This is the lower of two plates, 12 mm apart, that clamp a quadcopter's four 18 mm wide arms, which run 33° from the cross axis; a landing puts 35 N up on a foot, 86 mm beyond an outer arm screw. From the aircraft's centre, nose at -y, M3 screws pass at (±29.5, ±60) and (±44.5, ±69.8) for the arms, (±24, -78) for the camera and (±47, -46) and (±40, -16) for the computer, while fixed M3 studs rise at (±29.5, -24) and (±29.5, 18) for spacers and (±7.5, -85.5) and (±7.5, -70.5) for a mast, whose post the upper plate braces and whose head, 159 mm above this plate, may be knocked aft with 30 N. A 40 mm square fan below, in a computer case of 88 x 54 mm whose open top this plate closes, draws air at (0, -46) through a foam gasket that fills the 2.2 mm between fan and plate, an aerial buttons into a 4 mm hole at (-29.5, 37), radios are taped on at (0, 18) and (0, 56), and 50 plates are needed a year for indoor use.

The landing brings 35 N x 86 mm = 3.0 N m to an arm's root, which this plate shares with the upper one. A knock on the mast brings more, 30 N x 159 mm = 4.8 N m, but the upper plate braces the post, so this plate takes it in its own plane, as at most 4.8 N m / 12 mm = 400 N on four studs. Since the plates work as a box, I estimate that 1.5 mm sheet is enough; a load test must confirm it for both loads. I choose 6061-T6, laser-cut and anodised: it is ductile, so the eight studs can be pressed into 3 mm holes with their heads flush in the underside.

The outline follows the loads. Four lobes, 22 mm wide, reach 7 mm past the outer arm screws, and the plate draws in between front and rear arms. It measures about 181 x 111 mm.

The fan's window is 34 mm square, which leaves a 3 mm land for its gasket to seal on. Four more windows take out weight. None of them lies over the computer's case: a pair of 14 x 16 mm at (±34, -38) would save 1.7 g, but it would open into the case 10 mm beside the fan's window, and its 420 mm² would let warm air out where the fan draws. Between the two large ones a 12 mm strip remains for one radio, and the solid tail holds the rear part of the other. All window corners are rounded, so that no sharp notch starts a crack.

CAD program (CadQuery, mm):

```python
"""Bottom plate."""

import math
import cadquery as cq

M3 = 3
M3_CLEAR = 3.2
DIAGONAL = 330
MOTOR_XY = DIAGONAL / 2 / math.sqrt(2)
ARM_ANGLE = 33  # from the cross axis
CORNERS = {"front right": (-1, -1), "front left": (1, -1), "rear left": (1, 1), "rear right": (-1, 1)}
SHEET = 1.5
ROOT_BOLTS = (-104, -86)
LOBE_U, LOBE_W = -79, 22
MID_STANDOFF_Y = -24
WAIST_Y = 18
AERIAL_AT = (-29.5, 37)
AERIAL_HOLE = 4
CAMERA_BACK = -82
BRACKET_D = 8
BRACKET_PITCH = 48
CASE_Y = -46
CASE_EARS = [(s * x, y) for s in (-1, 1) for x, y in ((47, 0), (40, 30))]
MAST_Y = -78
FLANGE_PITCH = 15


def on_arm(corner, u, v=0):
    """x and y of the point u along an arm and v across it, toward the aircraft's waist."""
    a = math.radians(ARM_ANGLE)
    return corner[0] * (MOTOR_XY + u * math.cos(a) + v * math.sin(a)), corner[1] * (MOTOR_XY + u * math.sin(a) - v * math.cos(a))


def grid(dx, dy, x=0, y=0):
    return [(x + i * dx / 2, y + j * dy / 2) for j in (-1, 1) for i in (-1, 1)]


ROOT_HOLES = [[on_arm(c, u) for c in CORNERS.values()] for u in ROOT_BOLTS]
STANDOFFS = ROOT_HOLES[0] + [(x, MID_STANDOFF_Y) for x, y in ROOT_HOLES[0][:2]]
WAIST_HOLES = STANDOFFS[4:] + [(x, WAIST_Y) for x, y in STANDOFFS[4:]]  # spacers tie the two plates into a box
FLANGE_HOLES = grid(FLANGE_PITCH, FLANGE_PITCH, y=MAST_Y)
BRACKET_HOLES = [(s * BRACKET_PITCH / 2, CAMERA_BACK + BRACKET_D / 2) for s in (-1, 1)]
CASE_HOLES = [(x, CASE_Y + y) for x, y in CASE_EARS]
FRONT_LOBE = [(*on_arm((1, -1), LOBE_U, s * LOBE_W / 2), 4) for s in (-1, 1)]
REAR_LOBE = [(x, -y, r) for x, y, r in FRONT_LOBE[::-1]]
BOTTOM_HALF = [(30, -100, 5), (33, -86, 4), *FRONT_LOBE, (52, -58, 6), (52, -40, 10), (45, -11, 5), (35, -5, 6), (35, 49, 12), *REAR_LOBE, (24, 70, 10)]
BOTTOM_WINDOWS = [(0, CASE_Y, 34, 34), (0, -3, 38, 30), (0, 38, 42, 28), (-20, -91, 13, 10), (20, -91, 13, 10)]  # x, y, width, length: fan intake, and lightening clear of the computer's case


def outline(corners):
    """A sketch through corners (x, y, radius)."""
    points = [(x, y) for x, y, r in corners]
    s = cq.Sketch().polygon(points + points[:1])
    for x, y, r in corners:
        s = s.reset().vertices(cq.selectors.NearestToPointSelector((x, y, 0))).fillet(r)
    return s.reset()


def both_sides(half):
    return half + [(-x, *rest) for x, *rest in half[::-1]]


def plate(plan, thickness, holes, windows):
    """holes: their places by diameter."""
    p = cq.Workplane("XY").placeSketch(plan).extrude(thickness)
    for x, y, w, l in windows:
        window = (
            cq.Workplane("XY")
            .box(w, l, thickness, centered=(True, True, False))
            .edges("|Z")
            .fillet(min(4, l / 2 - 1))
            .translate((x, y, 0))
        )
        p = p.cut(window)
    for diameter, places in holes.items():
        p = p.cut(cq.Workplane("XY").pushPoints(places).circle(diameter / 2).extrude(thickness))
    return p


holes = {M3_CLEAR: ROOT_HOLES[0] + ROOT_HOLES[1] + BRACKET_HOLES + CASE_HOLES, M3: WAIST_HOLES + FLANGE_HOLES, AERIAL_HOLE: [AERIAL_AT]}

result = plate(outline(both_sides(BOTTOM_HALF)), SHEET, holes, BOTTOM_WINDOWS)
```
